Twenty magnets are glued round a rotor's steel ring, north and south in turn, so neighbours pull at each other until the glue has cured. This part stays in the rotor and keeps them in place.

- Ring: 34 mm outside, 15.5 mm long. The part sits flush with its lower end.
- Magnets: every 18°, 3.8 mm wide and 14.5 long, from radius 17.03 to 18.4, outer corners rounded 1 mm. They slide in from above.
- Their middle may lie up to 0.4 mm from the ring's middle, and they may not stand past its ends.
- Stator bore: 37.4 mm. The magnets, not this part, should come closest to it.
- Warm glue cure, then service near a hot winding, up to 5,000 rpm.
- 10,000 a year.

Heat and thin, stiff ribs lead me to glass-filled PPS, injection moulded as a comb: a ring below, with 20 ribs standing on it.

The ring is 0.8 mm high and the magnets stand on it. That puts them 0.3 mm above the middle, within the 0.4 allowed, and their tops 0.2 mm below the steel ring's end. A lower ring would centre them better but be weaker.

The ribs fill the gaps between magnets with 0.1 mm of play at the foot. Their sides are hollow and follow the magnets' rounded shoulders, so they also reach a little over them. With 0.5° of draft over 13.8 mm, each rib loses 0.12 mm a side toward its tip; that frees the mould and makes the magnets easier to start.

The bore is 34.2 mm, to slip over the steel. Outside, 36.5 mm keeps the plastic 0.15 mm below the magnets' faces.

The model, in FreeCAD:

```python
"""Magnet cage. A comb that sets the magnets' pitch and height; its hollow-sided ribs reach round their shoulders."""

import FreeCAD as App
import Part
from FreeCAD import Vector
import math

STATOR_BORE = 37.4
AIR_GAP = 0.3
POLES = 20
POLE_PITCH = 360 / POLES
ROTOR_D = STATOR_BORE - 2 * AIR_GAP
YOKE_D = 34
MAGNET_W = 3.8
MAGNET_SHOULDER = 1  # outer corners
CAGE_D = 36.5
CAGE_RING_H = 0.8  # the magnets stand on it
CAGE_L = 14.6
CAGE_DRAFT = 0.5
CAGE_PLAY = 0.1  # on the yoke and on each side of a magnet
CAGE_BORE = YOKE_D + 2 * CAGE_PLAY


def polar(radius, angle):
    return Vector(radius * math.cos(math.radians(angle)), radius * math.sin(math.radians(angle)), 0)


def rib_outline(shrink, z):
    """A cage rib between the magnet on +X and the next, `shrink` smaller all round, at height z."""
    inner = CAGE_BORE / 2 + shrink
    outer = CAGE_D / 2 - shrink
    side = MAGNET_W / 2 + CAGE_PLAY + shrink

    # the magnet's shoulder, grown by the play
    shoulder_r = MAGNET_SHOULDER + CAGE_PLAY + shrink
    reach = ROTOR_D / 2 - MAGNET_SHOULDER
    center_y = MAGNET_W / 2 - MAGNET_SHOULDER
    center = Vector(math.sqrt(reach**2 - center_y**2), center_y, 0)

    # where the shoulder meets the rib's outer face
    spread = math.acos((outer**2 + reach**2 - shoulder_r**2) / (2 * outer * reach))
    tip = polar(outer, math.degrees(math.asin(center_y / reach) + spread))
    tip_angle = math.degrees(math.atan2(tip.y - center.y, tip.x - center.x))

    # one flank from the bore outwards, and its mirror image at the next magnet
    flank = [
        Vector(math.sqrt(inner**2 - side**2), side, 0),
        Vector(center.x, side, 0),
        center + polar(shoulder_r, (90 + tip_angle) / 2),
        tip,
    ]
    a, b, c, d = flank
    e, f, g, h = [polar(p.Length, POLE_PITCH - math.degrees(math.atan2(p.y, p.x))) for p in flank]
    curves = [
        Part.LineSegment(a, b),
        Part.Arc(b, c, d),
        Part.Arc(d, polar(outer, POLE_PITCH / 2), h),
        Part.Arc(h, g, f),
        Part.LineSegment(f, e),
        Part.Arc(e, polar(inner, POLE_PITCH / 2), a),
    ]
    return Part.Wire([curve.toShape() for curve in curves]).translated(Vector(0, 0, z))


rib_l = CAGE_L - CAGE_RING_H
taper = rib_l * math.tan(math.radians(CAGE_DRAFT))
rib = Part.makeLoft([rib_outline(0, CAGE_RING_H), rib_outline(taper, CAGE_L)], True, False)
ribs = [rib.rotated(Vector(0, 0, 0), Vector(0, 0, 1), (i + 0.5) * POLE_PITCH) for i in range(POLES)]

ring = Part.makeCylinder(CAGE_D / 2, CAGE_RING_H).cut(Part.makeCylinder(CAGE_BORE / 2, CAGE_RING_H))
cage = ring.fuse(ribs).removeSplitter()

result = cage
Part.show(result)
```
